In the head of a wafer robot, two upright lead screws turn in bearings in a floor plate and in a roof plate above it. Two of these parts tie the plates together, 110 mm apart on a diagonal, and line up the upper bearings with the lower ones. The plates' facing surfaces are 81 mm apart. Beside the lead screws stands an upright for guide rails, also 81 mm high and screwed to both plates. Each plate has a round seat for the part, 8.02 mm across and 2 mm deep with a 0.4 mm chamfer, and a clearance hole for an M4 countersunk screw from outside, which reaches up to 11 mm past the seat's floor. The working load is small, but each screw may clamp with 2 kN. Other pieces leave a space 14 mm across. The yearly need is 600.

The part has to set a distance and a sideways position at the same time, so I turn it from bright 6061 bar, 10 mm across, with a spigot at each end.

The shoulders are 81 mm apart and set the plates' spacing together with the upright. So both columns and the upright must be equally high within 0.05 mm, or the screws bend the plates. The spigots are 7.98 mm across, 0.04 mm under their seats: they slip in by hand, and their play lets the upper bearing stray by only about 0.04 mm from the lower one. They are 1.8 mm long, so they don't touch the bottom of the 2 mm seats, and the shoulders always close first. A 0.4 mm chamfer leads them in.

Each end has an M4 thread 12 mm deep, enough for the screw. Outside the seat's chamfer a ring from 8.8 to 10 mm carries the clamping force: 2000 N on 17 mm² is about 115 MPa, which 6061-T6 takes without yielding.

The part in build123d (millimetres):

```python
"""Column."""

from build123d import *

UP = (0, 0, 1)
DOWN = (0, 0, -1)
HEAD_FLOOR = 218
HEAD_ROOF = 299
COLUMN_D = 10
COLUMN_SPIGOT = 8
THREAD_PITCH = {2: 0.4, 2.5: 0.45, 3: 0.5, 4: 0.7, 5: 0.8}
BELOW = (Align.CENTER, Align.CENTER, Align.MAX)


def seat(at, way, x_dir=None):
    """A place whose -z points the way a screw goes in."""
    return Location(Plane(origin=at, x_dir=x_dir, z_dir=-Vector(way)))


def outline(*corners, mode=Mode.ADD):
    """Adds a polygon to the sketch; a third number rounds that corner."""
    face = Face(Wire.make_polygon([c[:2] for c in corners]))
    for x, y, radius in (c for c in corners if len(c) == 3):
        face = face.fillet_2d(radius, [face.vertices().sort_by_distance((x, y, 0))[0]])
    add(face, mode=mode)


def bore(places, d, depth, chamfer=0.0):
    """A plain hole below each place, with a lead-in."""
    with Locations(*places):
        Cylinder(d / 2, depth, align=BELOW, mode=Mode.SUBTRACT)
        if chamfer:
            Cone(d / 2, d / 2 + chamfer, chamfer, align=BELOW, mode=Mode.SUBTRACT)


def drilled(places, d, depth):
    """A blind hole that ends in the drill's point."""
    bore(places, d, depth)
    with Locations(*[p * Pos(0, 0, -depth) for p in places]):
        Cone(0, d / 2, 0.3 * d, align=BELOW, mode=Mode.SUBTRACT)


def threads(places, d, depth):
    """Blind threads, with the core hole two pitches deeper."""
    bore(places, d, depth)
    drilled(places, round(d - THREAD_PITCH[d], 2), depth + 2 * THREAD_PITCH[d])


def turned(*profile):
    """Revolves a half section (radius, z) about z."""
    with BuildSketch(Plane.XZ) as section:
        outline(*profile)
    revolve(section.sketch.faces(), Axis.Z)


r, pilot, high = COLUMN_D / 2, COLUMN_SPIGOT / 2 - 0.01, HEAD_ROOF - HEAD_FLOOR
with BuildPart() as column:
    turned((0, -1.8), (pilot - 0.4, -1.8), (pilot, -1.4), (pilot, 0), (r, 0), (r, high), (pilot, high), (pilot, high + 1.4), (pilot - 0.4, high + 1.8), (0, high + 1.8))
    threads([seat((0, 0, -1.8), UP), seat((0, 0, high + 1.8), DOWN)], 4, 12)

result = column.part
```
